Hand levers on a camera gimbal tighten its clamps. Each lever has a round cam that turns on an aluminium face and draws a screw up through it. Design the piece between cam and face.

- Cam: anodised aluminium, 4.5 mm radius, 12 mm wide, slotted in the middle for the screw.
- Screw: M3, through the centre. It leans as the lever turns, up to 0.6 mm to each side.
- Seat: flat aluminium, only about 6 mm long in the handle's direction on the narrowest clamp, where it ends 2.5 mm beyond the screw's centre on one side. Across the handle it is at least as wide as the cam, except under four of the levers: there the flat ends 3 mm beyond the screw's centre on one side.
- Force: 500 N with the lever shut, held for hours.
- The lever must turn smoothly by hand, with a little grease, and must not wear the aluminium.
- The cam's underside should sit within 1 mm of the seat to keep the lever low.
- Fifteen a gimbal: 4,500 a year.

Aluminium turning on aluminium under 500 N would gall, so the piece is acetal, which slides well and holds its shape under load. At 4,500 a year a small mould is worthwhile, and the shape suits one: it opens straight up and down, without undercuts.

The body is 7.6 × 12 × 2 mm, as wide as the cam. A trough of 5 mm radius takes the 4.5 mm cam. The slightly larger radius centres the cam without pinching it. On a full-width seat the load lies on a strip about 2 mm wide and some 8 mm long beside the hole, and peaks near 40 MPa, which acetal bears in compression. On the narrowest clamp one end of the body overhangs the flat by 1.3 mm, but that end carries nothing: the strip reaches only about 1 mm from the centre.

Under the cam only 0.8 mm remains, which keeps the lever low. Where the seat backs it, the layer is squeezed and hardly bends. The 4.2 mm hole gives the M3 screw the 0.6 mm that it needs to lean each way.

The four short seats need a longer flat. Where it ends 3 mm beyond the screw's centre, only 0.9 mm of the strip's 3.9 mm on that side has aluminium under it, so the pressure there doubles to about 80 MPa, too much for acetal to hold for hours, and the rest overhangs and bends. The designer of these clamps is therefore asked to lengthen the flat by 3 mm, to 6 mm beyond the screw's centre. It then backs the full 12 mm width of the piece, and the peak is near 40 MPa as on the other seats. The piece suits these four clamps only with the longer flat.

The part in CadQuery (millimetres):

```python
"""Cam saddle."""

import cadquery as cq

LEVER_W = 12
SADDLE_L, SADDLE_H, SADDLE_FLOOR, SADDLE_R, SADDLE_HOLE = 7.6, 2, 0.8, 5, 4.2

# the cam turns in it, and never rubs on aluminium
cam = (
    cq.Workplane("XZ")
    .center(0, SADDLE_FLOOR + SADDLE_R)
    .circle(SADDLE_R)
    .extrude(LEVER_W / 2, both=True)
)
saddle = (
    cq.Workplane("XY")
    .box(SADDLE_L, LEVER_W, SADDLE_H, centered=(True, True, False))
    .faces(">Z")
    .workplane()
    .hole(SADDLE_HOLE)
    .cut(cam)
)

result = saddle
```
